This panel closes the front of the robot's hull and ties its two cheeks together. Datum is the nose's pitch axis: x across from the middle, y rearward, z up.

The cheeks are 6 mm thick, centred at x = ±101, and end at y = −46 with M3 threads at z = −38, −17, 4, 25 and 46. The floor's inner face is at z = −56, the deck's at z = 66. M3 floor screws come up at x = ±55, y = −48.5. Two deck blocks behind the panel have M4 threads 14 mm apart, centred at x = ±24, z = 58.5. An M16 x 1.5 cable gland screws in at x = 55, z = 22.

A blow on the nose puts up to 680 N, up or down, on the left edge. The swinging nose leaves a 95 mm radius about the axis free. Dry dust; ten a year.

Everything that meets this panel lies in one plane or comes in at its lower edge, so it can stay flat. I laser-cut it from 5 mm 6061-T6, 208 x 122 mm, flush with the cheeks' outer faces and filling the height from floor to deck.

The thickness comes from the threads. M3 holes in the lower edge leave 1 mm of metal on each side, and the gland gets 5 / 1.5 = 3.3 turns without a nut.

The 680 N on the left edge spreads over five M3 screws, 136 N each, which is little for them. Their 3.4 mm holes leave only 1.3 mm to the panel's edge. That is the price of a flush corner, and acceptable because the load runs along the edge and not out through it.

All holes are drilled in a jig, so that they meet the cheeks' threads.

The model, in CadQuery:

```python
"""Front wall. x and z run from the pitch axis; y runs from the panel's mid-plane, which lies at y = -48.5 from that axis."""

import cadquery as cq

PITCH = {2: 0.4, 3: 0.5, 4: 0.7, 5: 0.8, 6: 1, 8: 1.25, 16: 1.5}  # metric threads
CLEAR = {2: 2.4, 3: 3.4, 4: 4.5, 5: 5.5, 6: 6.6, 8: 9}  # ISO 273 clearance holes
PLATE = 5
WALL = 6
CHEEK_X = 104
FLOOR_Z, DECK_Z = -56, 66  # inner faces
JOINT_ZS = (-38, -17, 4, 25, 46)  # screws that join the walls
FLOOR_FRONT_XS = (-55, 55)
TONGUE_DECK_X = 24
BLOCK_H = 15
BLOCK_HOLES = 14
GLAND_X = 55
GLAND_Z = 22


def tapped(point, d, depth):
    """Blind tapped hole, upwards from the point: the thread, and three pitches of core hole with the drill's point beyond it."""
    core, deep = (d - PITCH[d]) / 2, depth + 3 * PITCH[d]
    return (
        cq.Workplane("XZ", origin=point)
        .polyline([(0, 0), (d / 2, 0), (d / 2, depth), (core, depth), (core, deep), (0, deep + 0.6 * core)])
        .close()
        .revolve(360, (0, 0, 0), (0, 1, 0))
    )


CHEEK_MID = CHEEK_X - WALL / 2
BLOCK_Z = DECK_Z - BLOCK_H / 2
both = lambda x: (x, -x)


wall = (
    cq.Workplane("XZ", origin=(0, -PLATE / 2, 0))
    .moveTo(0, (FLOOR_Z + DECK_Z) / 2)
    .rect(2 * CHEEK_X, DECK_Z - FLOOR_Z)
    .extrude(-PLATE)
    .pushPoints([(x, z) for x in both(CHEEK_MID) for z in JOINT_ZS])
    .hole(CLEAR[3])
    .pushPoints([(x + dx, BLOCK_Z) for x in both(TONGUE_DECK_X) for dx in both(BLOCK_HOLES / 2)])
    .hole(CLEAR[4])
    .pushPoints([(GLAND_X, GLAND_Z)])
    .hole(16)  # M16 x 1.5 for the cable gland
)
for x in FLOOR_FRONT_XS:
    wall = wall.cut(tapped((x, 0, FLOOR_Z), 3, 8))

result = wall
```
